This part closes one side of the plier bay in a folding multi-tool, and stops and holds the plier head. Datum: front pivot, x to the tail, y to the spine.

- Fits 5.95 mm barrels at (0, 0) and (85.5, 3).
- Held by three rivets with 2.7 mm tails at (43.7, 9.1), (59.3, 0.7) and (63.9, -4.0). Their formed ends must lie flush on the outer face.
- A 4 mm peg on the head, 8.4 mm from the pivot, reaches 1.1 mm into this part. It sweeps anticlockwise from 95° through 178°, and must stop at 95° against 1,950 N.
- A 1.5 mm ball at (8.3, 0), standing 0.4 mm proud of the inner face, must press on the head with about 10 N. The scale behind is recessed 1.4 mm there.
- Stays within the handle, 114 x 30 mm.
- Damp pockets; 60,000 a year.

The part has to be a hard stop and a spring at once, so I make it from hard 301 strip, 1.2 mm thick, in a progressive die. The peg bears on about 4 x 1.1 mm: 1,950 / 4.4 = 440 MPa, which hard strip takes.

The nose is cut back along the peg's path, and the upper end of that cut is the stop. A U-shaped slit frees a leaf 4 mm wide, with 24.7 mm from ball to root. Its rate is about 22 N/mm, so a set of 1.1°, or 0.47 mm at the ball, gives 10 N. The leaf is drawn flat, as it sits in use. Between slit and pivot hole 1.8 mm of metal remains.

The ball's seat is 1.45 mm, for a press fit. The rivet holes have 90° countersinks, 0.6 mm deep, on the outer face, so that the tails can be spun flush. Two windows save mass.

CAD program (CadQuery, mm):

```python
"""Far liner, outer face at z = 0. Free, its leaf stands 1.1 degrees up, toward the plier head."""

from math import atan, cos, degrees, radians, sin, tan
import cadquery as cq

LEAF_T = 1.2
FRONT, TAIL = (0, 0), (85.5, 3)
BORE = 6
RIVET_D = 3.5
RIVET_TAIL_D = 2.7
RIVET_SINK = 0.6
BALL_SEAT_D = 1.45
SLIT_W = 1.5
NOSE = [(3, -14.6, 1.2), (-2.6, -13.3, 1.5), (-5.9, -5, 10), (-12, 0.2, 4), (-12.9, 4.7, 3), (-6.7, 12.3, 2.5)]
BACK = [(28, 13.7, 600), (58.3, 12.3, 2), (60.6, 9.1, 3), (71.6, 8.7, 2), (73.4, 11, 2), (88, 8.6, 8), (101.4, -4, 2), (100.6, -6.4, 1.5),
        (52.9, -12.2, 2), (51, -7.4, 2), (35.9, -7.4, 2), (34.8, -11.8, 5), (29.5, -16.6, 1.2)]
FAR_OUTLINE = [(5.3, -8.7, 2), *NOSE, *BACK, (25.6, -8.7, 3)]  # a finger groove runs from x = 5.3 to 25.6
TAIL_WINDOW = [(64.5, -0.5, 2), (79, -2, 2), (79, 6, 2), (64.5, 6, 2)]
FAR_WINDOW = [(37, -3.8, 2), (55, -3.8, 2), (55, 5, 2), (37, 5, 2)]
BITE = 4
HEAD_SWING = 178
STOWED = BITE + HEAD_SWING - 180
JAW_L = 55.4
JAW_TIP_H = 3.6
JAW_CROWN = (-28, 8.8)
PEG_D = 4
PEG_R = 8.4
PEG_ANGLE = 95
PEG_GAP = 0.2
HEAD_BALL_R = 8.3
HEAD_LEAF_ROOT = 33
HEAD_LEAF_W = 4
REST_X = 44  # where the stowed jaws lie on a rivet
TOOL_OPEN = 5
ANCHOR = (-26.3, 0)
FULCRUM = (-22.1, -5.1)


def turned(point, angle):
    (x, y), a = point, radians(angle)
    return x * cos(a) - y * sin(a), x * sin(a) + y * cos(a)


def tail_point(point):
    x, y = turned(point, TOOL_OPEN)
    return TAIL[0] + x, TAIL[1] + y


def shape(corners):
    """Straight lines through corners, each rounded by its own radius."""
    outline = cq.Workplane("XY")
    for i, (x, y, r) in enumerate(corners):
        corner = cq.Vector(x, y)
        back = (cq.Vector(*corners[i - 1][:2]) - corner).normalized()
        ahead = (cq.Vector(*corners[(i + 1) % len(corners)][:2]) - corner).normalized()
        half = back.getAngle(ahead) / 2
        start = corner + back * (r / tan(half))
        middle = corner + (back + ahead).normalized() * (r / sin(half) - r)
        end = corner + ahead * (r / tan(half))
        outline = outline.lineTo(start.x, start.y) if i else outline.moveTo(start.x, start.y)
        outline = outline.threePointArc((middle.x, middle.y), (end.x, end.y))
    return outline.close()


def sector(inner, outer, start, end):
    middle = (start + end) / 2
    return (
        cq.Workplane("XY")
        .moveTo(*turned((inner, 0), start))
        .threePointArc(turned((inner, 0), middle), turned((inner, 0), end))
        .lineTo(*turned((outer, 0), end))
        .threePointArc(turned((outer, 0), middle), turned((outer, 0), start))
        .close()
    )


def track(r, start, end, d, gap):
    """An arched slot whose ends stop a pin of diameter d at two angles."""
    short = degrees(gap / r)
    start, end = start + short, end - short
    middle = (start + end) / 2
    inner, outer = r - d / 2 - gap, r + d / 2 + gap
    return (
        cq.Workplane("XY")
        .moveTo(*turned((inner, 0), start))
        .threePointArc(turned((inner, 0), middle), turned((inner, 0), end))
        .tangentArcPoint(turned((outer, 0), end), relative=False)
        .threePointArc(turned((outer, 0), middle), turned((outer, 0), start))
        .tangentArcPoint(turned((inner, 0), start), relative=False)
        .close()
    )


def stowed_back(x, side, beyond=0):
    """A place on the back of the upper (1) or lower (-1) stowed jaw, x from the pivot."""
    slope = atan((JAW_CROWN[1] - JAW_TIP_H) / (JAW_L + JAW_CROWN[0]))
    return turned((x, side * (JAW_TIP_H + (JAW_L - x) * tan(slope) + beyond / cos(slope))), STOWED)


RIVETS = [stowed_back(REST_X, 1, RIVET_D / 2), tail_point(ANCHOR), tail_point(FULCRUM)]
HEAD_BALL_AT = (HEAD_BALL_R, 0)


def head_slit():
    """Frees the leaf whose ball holds the plier head out or stowed."""
    x, y, r = HEAD_BALL_R - HEAD_LEAF_W / 2, HEAD_LEAF_W / 2, SLIT_W / 2 - 0.05
    half = [(x, y, y - 0.1), (HEAD_LEAF_ROOT, y, r), (HEAD_LEAF_ROOT, y + SLIT_W, r), (x - SLIT_W, y + SLIT_W, y + SLIT_W - 0.1)]
    return shape([*half, *((x, -y, r) for x, y, r in half[::-1])])


def far_plate():
    """Its nose is cut back along the peg's way, and the upper end of the cut takes the pliers' load."""
    return (
        shape(FAR_OUTLINE).extrude(LEAF_T)
        .pushPoints([FRONT, TAIL]).circle(BORE / 2).cutThruAll()
        .cut(shape(FAR_WINDOW).extrude(LEAF_T))
        .cut(shape(TAIL_WINDOW).extrude(LEAF_T))
        .cut(track(PEG_R, PEG_ANGLE, PEG_ANGLE + HEAD_SWING + 3, PEG_D, PEG_GAP).extrude(LEAF_T))
        .cut(sector(PEG_R, 20, PEG_ANGLE + 5, 255).extrude(LEAF_T))
    )


underside = cq.Workplane(cq.Plane(origin=(0, 0, 0), xDir=(1, 0, 0), normal=(0, 0, -1)))

liner = (
    far_plate()
    .cut(head_slit().extrude(LEAF_T))
    .pushPoints([HEAD_BALL_AT]).circle(BALL_SEAT_D / 2).cutThruAll()
    .copyWorkplane(underside)
    .pushPoints([(x, -y) for x, y in RIVETS])
    .cskHole(RIVET_TAIL_D, RIVET_TAIL_D + 2 * RIVET_SINK, 90)
)

result = liner
```
